A flexible shaft's casing has to be fixed to a threaded nipple so that it can be undone without tools for greasing. Please design the nut. Datum is the nipple's end face, positive toward the casing. The nipple has an M16 × 1 male thread over the 10 mm behind the datum. The casing's ferrule sits against the datum with a collar 14.7 mm across and 3.5 mm thick, then continues at 12.5 mm. A rubber guard, 18 mm across, begins at 6.5 mm. Stay within 12 mm of the axis. The nut goes over the ferrule before the guard is fitted. It resists the core's drag on the casing, about 0.2 N m, and whatever tug the wearer gives. It is worn beside clothing, indoors. Twenty a year.

Hand tightening and frequent undoing decide this one. Brass runs well on the nipple's thread without seizing, and C360 cuts quickly. I turn and tap it from bar, knurl the outside for the fingers, and nickel-plate it because it lies against clothing.

It is 19 mm across and 15 long. A 2.5 mm lip with a 12.8 mm hole passes the ferrule's body and bears on the collar. When tight, the lip's outer face stands 6 mm past the nipple's end, half a millimetre short of the guard. The thread runs 11 mm in from the open end, so about 8 mm of it engages. The last 1.5 mm before the lip stays a plain 15 mm bore, which just clears the collar. The outer end has a 1 mm chamfer, so that it doesn't catch cloth.

The part in FreeCAD (millimetres):

```python
"""Union nut. Knurled, and tightened by hand. Z = 0 is its open end, 9 mm behind the nipple's end face when tight; +Z points toward the casing."""

import FreeCAD as App
import Part
from FreeCAD import Vector

LEAD_IN = 0.3
CASING_THREAD = 16  # M16 x 1
NUT_D, NUT_LENGTH, NUT_LIP = 19, 15, 2.5
FERRULE_D = 12.5


def chamfered(profile):
    """The corners of a profile; one with a third number is chamfered by that much."""
    corners = []
    for before, (r, z, *size), after in zip(profile[-1:] + profile[:-1], profile, profile[1:] + profile[:1]):
        here = Vector(r, 0, z)
        corners += [here + (Vector(end[0], 0, end[1]) - here).normalize() * size[0] for end in (before, after)] if size else [here]
    return corners


def half_section(profile):
    corners = chamfered(profile)
    return Part.Face(Part.makePolygon(corners + corners[:1]))


NUT_THREAD = NUT_LENGTH - NUT_LIP - 1.5
UNION_PROFILE = [(CASING_THREAD / 2, 0), (NUT_D / 2, 0, LEAD_IN), (NUT_D / 2, NUT_LENGTH, 1), (FERRULE_D / 2 + 0.15, NUT_LENGTH, LEAD_IN), (FERRULE_D / 2 + 0.15, NUT_LENGTH - NUT_LIP),
                 (7.5, NUT_LENGTH - NUT_LIP), (7.5, NUT_THREAD), (CASING_THREAD / 2, NUT_THREAD)]

nut = half_section(UNION_PROFILE).revolve(Vector(0, 0, 0), Vector(0, 0, 1), 360)

result = nut
Part.show(result)
```
